In a toy pterodactyl's hollow neck, this is the pale front half; it closes against the head's nape along a line from x 0, z 81 through x −2, z 93 to x 14, z 110.5 (x toward the beak, y to the left, z up, from the neck's axis at the height of the tail tip). Its foot slides over a fixed ball of 12.1 mm radius centred at z 72.5, it shares with the nape the grip on a stem of 6 × 6.25 mm that ends at z 91.8, centred at x −0.9, y 1.1 with its 6 mm side at 40 degrees to x and a lip that stands 0.8 mm out of its front left face from z 90 to 91.6, and it shares the bearing of the jaw's 3 mm axle at x 18.5, z 110.5, whose two cheeks start at y ±7 and stop against the throat when the jaw is open by 36 degrees. The rod that opens the jaw rises by 4 mm in the hollow; above the stem it is a frame 8 mm wide in y and 2.6 mm thick, centred on the neck's axis, from z 92.4 to 108.3 at rest, and its window, 4.7 mm wide from z 94.1 to 106.5, straddles the boss of the nape's screw. A 2 × 8 mm thread-forming screw arrives through the nape at x −4.4, z 104.9, pointing forward and 35 degrees down; the jaw's spring loads the axle with no more than 1.4 N, and 500,000 are made each year.

Loads are light, so the work here is to locate three neighbours with one skin. ABS, moulded as a separate piece, gives the pale colour and a stiff bearing.

The foot is cupped to clear the ball by 0.2 mm. Above it, two 1.2 mm ribs are cut to the stem's outline with 0.05 mm to spare, so stem and throat can be cemented. The ribs end at the stem's top, 0.6 mm below the rod's frame. The left one is notched down to z 89.95, where the stem's lip hooks over it.

The axle lies in an open slot 3.2 mm wide. The jaw drops in from above and in front, and the nape then closes the bearing, so no separate pin is needed. The sides are cut in to y ±6.8, which leaves the jaw's cheeks 0.2 mm each.

One long boss takes the screw in a 1.6 mm pilot, 7.3 mm deep. The hollow is drawn along that same direction, so one slide forms inside and boss together. A second slide forms the cup.

CAD program (build123d, mm):

```python
"""Throat."""

import math
from functools import cache
from build123d import *

WALL, RIB, DRAFT = 1.5, 1.2, 1.2
PLAY, SEAM = 0.2, 0.05
SCREW_L = 6
NAPE_SCREW_L = 8
WELL_FLOOR = 1.3
BOSS_D = 4.2
PILOT_D = 1.6
PILOT_L = 5.3
NECK_Z = 81
RELIEF = 0.4  # wrinkles rise by half of this; the finer grain of the hide is etched into the tools
WRINKLE_W, WRINKLE_SINK = 2.8, 0.15
NOD_Z = 72.5
NECK_BALL_R = 12.1
STEM_W, STEM_Y, STEM_Z, STEM_LIP = 6, (-4.6, 1.65), (77.6, 91.8), (0.8, 1.8)
HEAD_YAW = 50
NECK = [
    (-8.8, NECK_Z, 8.3, NECK_Z, 8.6, 6.6), (-10, 86, 7, 85, 8.4, 6.8), (-11.6, 92.5, 6.2, 89.5, 8.3, 6.8), (-11.8, 100.3, 7, 93, 8.3, 6.8), (-9.7, 107.5, 8.4, 95.2, 8.4, 6.8),
    (-5.3, 113.2, 10.3, 96.4, 8.4, 6.6), (1, 117.3, 12.3, 96.9, 8.4, 6.1), (7.5, 120.2, 14.6, 97.1, 8.3, 5.6), (14.5, 120.5, 18, 97.6, 7.4, 5.15), (20.5, 119, 21.5, 98.8, 6.2, 4.6)]
THROAT_DOME = 3.6
SOCKET_Y, SOCKET_Z = (-1.15, 3.1), 93.5  # two ribs in nape and throat grip the stem
SPLIT = ((0, NECK_Z), (-1.6, 86.5), (-2.2, 93), (-1, 100), (2.7, 105.2), (8.5, 108.9), (14, 110.5))
LIP = ((22.5, 110.5), (26, 109.8), (29.5, 109.9), (33, 111), (36, 111.5), (40, 111.3), (44, 110.8), (50, 111.5), (55, 112), (61, 112.5), (67, 112.3), (74, 111.3))
NAPE_AT, NAPE_SLOPE, NAPE_SEAT = (-9.2, 108.3), 35, 4.6
JAW_AT, JAW_OPEN, JAW_AXLE_D, RAMUS_Y, RAMUS_R = (18.5, 110.5), 36, 3, 7, 2.9
RAMUS = ((15.6, 110.5), (16, 106), (18.6, 102.2), (23, 100), (28, 98))
X, Y, Z = Vector(1, 0, 0), Vector(0, 1, 0), Vector(0, 0, 1)
SIDES = (-1, 1)


def turned(angle, radius=1.0):
    return radius * math.cos(math.radians(angle)), radius * math.sin(math.radians(angle))


def between(rows, steps, k, t):
    """The row at t (0 to 1) from row k to the next, on curves that pass through the rows and never overshoot them."""
    def rate(i):
        i = min(max(i, 0), len(steps) - 1)
        return [(b - a) / steps[i] for a, b in zip(rows[i], rows[i + 1])]

    def slope(i):
        return [2 * p * q / (p + q) if p * q > 0 else 0 for p, q in zip(rate(i - 1), rate(i))]

    return tuple((1 + 2 * t) * (1 - t) ** 2 * a + t * t * (3 - 2 * t) * b + steps[k] * t * (1 - t) * ((1 - t) * p - t * q)
                 for a, b, p, q in zip(rows[k], rows[k + 1], slope(k), slope(k + 1)))


def flow(rows, pitch, placed):
    """More rows, about pitch apart as measured on the first columns."""
    steps = [math.dist(a[:placed], b[:placed]) for a, b in zip(rows, rows[1:])]
    counts = [max(round(step / pitch), 1) for step in steps]
    return [between(rows, steps, k, i / n) for k, n in enumerate(counts) for i in range(n)] + [tuple(rows[-1])]


def oval(centre, a, b, b_other=None, full=2, full_other=None, count=16, flute=0):
    """A ring of points: half axes a and b (b_other on the far side of a). Fullness 2 is an ellipse, 4 nearly square."""
    points = []
    for k in range(count):
        c, s = turned(67.5 + 360 * k / count)
        n, side = (full, b) if s >= 0 or b_other is None else (full_other or full, -b_other)
        r = (abs(c) ** n + abs(s) ** n) ** (-1 / n)
        points.append(centre + a * r * c + side * r * s * (1 - flute * (k % 3 == 1)))
    return points


def middle(ring):
    return sum(ring, Vector()) / len(ring)


def graded(rings):
    """More rings wherever a step is much longer than the next: a loft through uneven steps bulges."""
    rows = [tuple(c for p in ring for c in p) for ring in rings]
    while True:
        steps = [math.dist(a, b) for a, b in zip(rows, rows[1:])]
        long = [k for k, step in enumerate(steps) if step > 2.2 * min(steps[max(k - 1, 0):k + 2])]
        if not long:
            return [[Vector(row[i:i + 3]) for i in range(0, len(row), 3)] for row in rows]
        rows = [new for k, row in enumerate(rows) for new in ([row, between(rows, steps, k, 0.5)] if k in long else [row])]


def heading(ring, k):
    return (ring[k + 1] - ring[k - 1]) * (2 / 3) - (ring[k + 2] - ring[k - 2]) / 12


def hoop(ring):
    """A closed curve through the ring. Its ends meet a hair off tangent, which keeps a loft from twisting in a bend."""
    hair = (ring[0] - middle(ring)) / 2000
    return Wire(Edge.make_spline([*ring, ring[0]], [heading(ring, 0) - hair, heading(ring, 0) + hair], parameters=list(range(len(ring) + 1)), scale=False))


def skin(rings, start=0, end=0, lift=None, curve=hoop):
    """A solid lofted through rings. start, end: depth of a dome that closes it. lift: y to add at each point."""
    def dome(ring, before, depth):
        centre, normal = middle(ring), (ring[0] - ring[len(ring) // 2]).cross(ring[len(ring) // 4] - ring[-len(ring) // 4]).normalized()
        way = normal if normal.dot(centre - middle(before)) > 0 else -normal
        wide, wider = (sum((p - middle(r)).length for p in r) for r in (ring, before))
        narrowing = min(max((wider / wide - 1) * depth / (centre - middle(before)).length, 0), 0.5)
        return [[centre + (p - centre) * c * (1 - narrowing * s) + way * depth * s for p in ring] for c, s in map(turned, (18, 34, 48, 60, 70, 78))] if depth else []

    def lifted(ring, flat):
        c = middle(ring)
        if flat:
            slope = Vector(lift(c + X * 0.5) - lift(c - X * 0.5), 0, lift(c + Z * 0.5) - lift(c - Z * 0.5))
        return [p + Y * (lift(c) + slope.dot(p - c) if flat else lift(p)) for p in ring]

    rings = graded([*dome(rings[0], rings[1], start)[::-1], *rings, *dome(rings[-1], rings[-2], end)])
    if lift:
        rings = [lifted(ring, k in (0, len(rings) - 1)) for k, ring in enumerate(rings)]
    return Solid.make_loft([curve(ring) for ring in rings])


def railed(rail, back, front, y=0, inset=0, **form):
    """The ring whose widest line runs between two points of the xz plane."""
    a, b = Vector(rail[0], y, rail[1]), Vector(rail[2], y, rail[3])
    half = (b - a) / 2
    return oval(a + half, half - half.normalized() * inset, Y * front, -Y * back, **form)


@cache
def crossings(body, x, z):
    """Where a line along y passes through the body's skin, with the normals there."""
    return body.find_intersection_points(Axis((x, 0, z), Y))


def under(body, way, depth):
    """Gives, for a place in x and z, the y that lies so deep under that side of the body."""
    return lambda p: way * (max(way * at.Y for at, _ in crossings(body, p.X, p.Z)) - depth)


def on_rail(rail, share):
    x0, z0, x1, z1, *_ = rail
    return x0 + (x1 - x0) * share, z0 + (z1 - z0) * share


def wrinkle(path, lift, depth, rise=RELIEF / 2, way=0):
    """A soft ridge that rises out of the skin and sinks back, on both sides or only that way. lift: the y that lies that depth under the skin."""
    path = [Vector(x, 0, z) for x, z in path]
    aside = Y.cross(path[-1] - path[0]).normalized() * WRINKLE_W / 2

    def section(p, crest):
        roof = [(q + Y * lift(q), Y * (depth + height)) for q, height in ((p + aside, -WRINKLE_SINK), (p, crest), (p - aside, -WRINKLE_SINK))]
        if way:
            return Wire.make_polygon([q + up * way for q, up in roof] + [roof[1][0] - Y * depth * way])
        return Wire.make_polygon([q + up for q, up in roof] + [q - up for q, up in roof[::-1]])

    return Solid.make_loft([section(p, rise if 0 < k < len(path) - 1 else -WRINKLE_SINK / 2) for k, p in enumerate(path)], ruled=True)


def skin_folds(body, way, paths, rise=RELIEF / 2):
    """Wrinkles on the left or the right of a body."""
    return [wrinkle(path, under(body, way, WALL / 3), WALL / 3, rise, way) for path in paths]


def outline(*runs):
    """A face in x and z, bounded by smooth runs of points; straight lines join one run to the next."""
    runs, edges = [[Vector(x, 0, z) for x, z in run] for run in runs], []
    for run, following in zip(runs, runs[1:] + runs[:1]):
        if len(run) > 1:
            edges.append(Edge.make_spline(run) if len(run) > 2 else Edge.make_line(*run))
        if (run[-1] - following[0]).length > 1e-6:
            edges.append(Edge.make_line(run[-1], following[0]))
    return Face(Wire(edges))


def through(face, y0, y1):
    return Solid.extrude(Pos(0, y0, 0) * face, Y * (y1 - y0))


def block(x, y, z):
    (x0, x1), (y0, y1), (z0, z1) = sorted(x), sorted(y), sorted(z)
    return Solid.make_box(x1 - x0, y1 - y0, z1 - z0, Plane((x0, y0, z0)))


def post(at, way, d, length, draft=0):
    """A round post of diameter d at its tip "at", running along way, and growing by the draft."""
    plane = Plane(at, z_dir=way)
    return Solid.make_cone(d / 2, d / 2 + length * math.tan(math.radians(draft)), length, plane) if draft else Solid.make_cylinder(d / 2, length, plane)


def pilot(mouth, way, length=PILOT_L):
    """The cored hole that a screw forms its thread in."""
    return post(mouth, way, PILOT_D, length, -DRAFT)


def pillar(x, z, y0, y1, draft=DRAFT / 2):
    """A rectangular rib with its tip at y0, growing by the draft toward y1."""
    (x0, x1), (z0, z1), grow = sorted(x), sorted(z), abs(y1 - y0) * math.tan(math.radians(draft))
    return Solid.make_loft([Wire.make_polygon([(x0 - g, y, z0 - g), (x1 + g, y, z0 - g), (x1 + g, y, z1 + g), (x0 - g, y, z1 + g)]) for y, g in ((y0, 0), (y1, grow))], ruled=True)


def neck_ball(grow=0):
    return Solid.make_sphere(NECK_BALL_R + grow, Plane((0, 0, NOD_Z), -Z, X))


def stem(grow=0, top=STEM_Z[1]):
    """What the neck grips, with the lip that hooks over a rib of the throat."""
    w, y = STEM_W / 2 + grow, (STEM_Y[0] - grow, STEM_Y[1] + grow)
    return block((-w, w), y, (STEM_Z[0], top)) + block((-w - STEM_LIP[0], 0), (y[0] + PLAY, y[1] - PLAY), (STEM_Z[1] - STEM_LIP[1] - grow, top - PLAY))


HEAD = Rot(0, 0, 90 + HEAD_YAW)
NAPE_WAY = Vector(turned(-NAPE_SLOPE)[0], 0, turned(-NAPE_SLOPE)[1])
SKULL_WAY = Y.cross(NAPE_WAY)  # down and back, square to the nape's screw
NAPE_SCREW = Vector(NAPE_AT[0], 0, NAPE_AT[1]) + NAPE_WAY * NAPE_SEAT
JAW_WAY = Vector(turned(60)[0], 0, turned(60)[1])
JAW_AXIS = Axis((JAW_AT[0], 0, JAW_AT[1]), Y)


@cache
def neck(wall=0):
    rows = flow(NECK, 4, 4)
    if not wall:
        return skin([railed(row, row[4], row[4]) for row in rows], end=THROAT_DOME)
    widths = [row[4] + (row[5] - row[4]) * wall / WALL for row in rows]
    rings = [railed(row, w, w, inset=wall) for row, w in zip(rows, widths)]
    foot = railed(rows[0], widths[0], widths[0], inset=1.3 * wall)
    return skin([[p + Z * wall for p in foot], *rings[2:]], end=THROAT_DOME - wall)


def throat_folds(side):
    paths = [[on_rail(rail, share) for share in (0.59, 0.66, 0.73, 0.8, 0.87)] for rail in flow(NECK[1:7], 4.3, 4)[:-1]]
    return skin_folds(neck(), side, paths)


def head_side(drop=0):
    """All that lies above and behind the seam of the neck and the line of the lip."""
    return through(outline([(0, 70)], SPLIT, LIP, [(80, 111.3), (80, 135)], [(-20, 135), (-20, 70)]), -15, 15).moved(Pos(drop, 0, -drop))


def socket_ribs(way):
    """They stand along the draw of the cores, and thicken along way."""
    return [Plane((0, 0, SOCKET_Z), SKULL_WAY, Y).location * pillar((0, 16), (y - RIB / 2, y + RIB / 2), way * 4, -way * 18) for y in SOCKET_Y]


def axle_slot(way):
    """Half a bearing for the jaw's axle, open along way."""
    with BuildSketch(Plane.XZ) as sketch:
        centre = JAW_AXIS.position + way * 2
        SlotCenterPoint((centre.X, centre.Z), JAW_AT, JAW_AXLE_D + PLAY)
    return through(sketch.sketch.face(), -10, 10)


def ramus_profile(grow=0):
    """Rear and top of the jaw, from its underside round the pivot to the lip."""
    top = [(JAW_AT[0] + x, JAW_AT[1] + z) for x, z in (turned(a, RAMUS_R + grow) for a in (150, 120, 90, 60))]
    return [*((x - grow, z) for x, z in RAMUS[::-1]), *top, (22.3 + grow, 111.2 + grow), (25 + grow, 109.6 + grow)]


def ramus_pockets():
    """Room for the jaw's two sides, shut and wide open; the open jaw stops against it."""
    shut = outline(ramus_profile(0.25), [(31, 100)])
    wide = outline(ramus_profile(0.02), [(31, 106)]).rotate(JAW_AXIS, JAW_OPEN)
    return [through(face, s * (RAMUS_Y - PLAY), s * 12) for s in SIDES for face in (shut, wide)]


@cache
def make_throat():
    tip = NAPE_SCREW + NAPE_WAY * WELL_FLOOR
    with BuildPart() as room:  # the inside, less all that stands in it
        add(neck(WALL))
        add([*(rib & block((-9, 12), (-9, 9), (70, STEM_Z[1])) for rib in socket_ribs(1)), post(tip, NAPE_WAY, BOSS_D - 0.1, 22, DRAFT)], mode=Mode.SUBTRACT)
    with BuildPart() as part:
        add(neck())
        add(head_side(SEAM), mode=Mode.SUBTRACT)
        add(throat_folds(-1) + throat_folds(1))
        add(room.part, mode=Mode.SUBTRACT)
        add(post(tip, NAPE_WAY, BOSS_D - 0.2, 8, DRAFT))
        add(pilot(tip, NAPE_WAY, PILOT_L + NAPE_SCREW_L - SCREW_L), mode=Mode.SUBTRACT)
        add(ramus_pockets(), mode=Mode.SUBTRACT)
        add([HEAD.inverse() * stem(SEAM, SOCKET_Z), neck_ball(PLAY), axle_slot(JAW_WAY)], mode=Mode.SUBTRACT)
    return part.part


result = make_throat()
```
